When a robot joint loses power, a spring lifts this pin into the path of a steel star on the motor shaft, which may be turning at 3,030 rpm and then slips at up to 2.5 Nm; 3,600 pins are needed a year. The pin slides in a 6 mm guide 16 mm long, in a pocket 17 mm deep, and with the guide's mouth as datum the star's underside is 3.5 mm above it, the star is up to 2 mm thick and its arms end 2 mm short of the pin's axis, at 41 mm radius in the larger joint. A 3 mm rod pushes the pin down by 3 mm against a spring 3.4 mm across, which needs 13.5 mm of length with the pin up and 10.5 mm with it down.

The star's arms strike this pin, so it is turned from 42CrMo4. The stem is 5.94 mm across, which leaves 0.06 mm of play in the guide. At 16 mm long it keeps 12.5 mm in the guide when it is up, about two diameters, and 1.5 mm above the pocket's floor when it is down.

The stem alone would overlap the arms by only 1 mm. An 8 mm head doubles that to 2 mm, and its 2 mm height matches the star's thickness. Pushed down 3 mm, the head lies 1 mm under the star and still 0.5 mm off the guide.

The slipping star pushes with 2.5 / 0.040 = 62 N, 4.5 mm above the guide: about 14 MPa in the solid stem. The first blow is harder and has to be tested. A 3.8 mm hole, 9 mm deep from below, guides the spring and ends well short of that bending section.

The model, in CadQuery:

```python
"""Brake pin, head up. Z = 0 is the underside of its head, 3.5 mm above the guide's mouth when the pin is up."""

import cadquery as cq

PIN_D = 6
PIN_LENGTH = 16
PIN_HEAD = 2
PIN_HEAD_D = 8
PIN_PLAY = 0.06
PIN_BORE = 3.8
PIN_HOLLOW = 9

result = (
    cq.Workplane("XY")
    .circle(PIN_HEAD_D / 2)
    .extrude(PIN_HEAD)
    .faces("<Z")
    .workplane()
    .circle((PIN_D - PIN_PLAY) / 2)
    .extrude(PIN_LENGTH)
    .faces("<Z or >Z")
    .edges()
    .chamfer(0.3)
    .faces("<Z")
    .workplane()
    .hole(PIN_BORE, PIN_HOLLOW)  # guides the spring
)
```
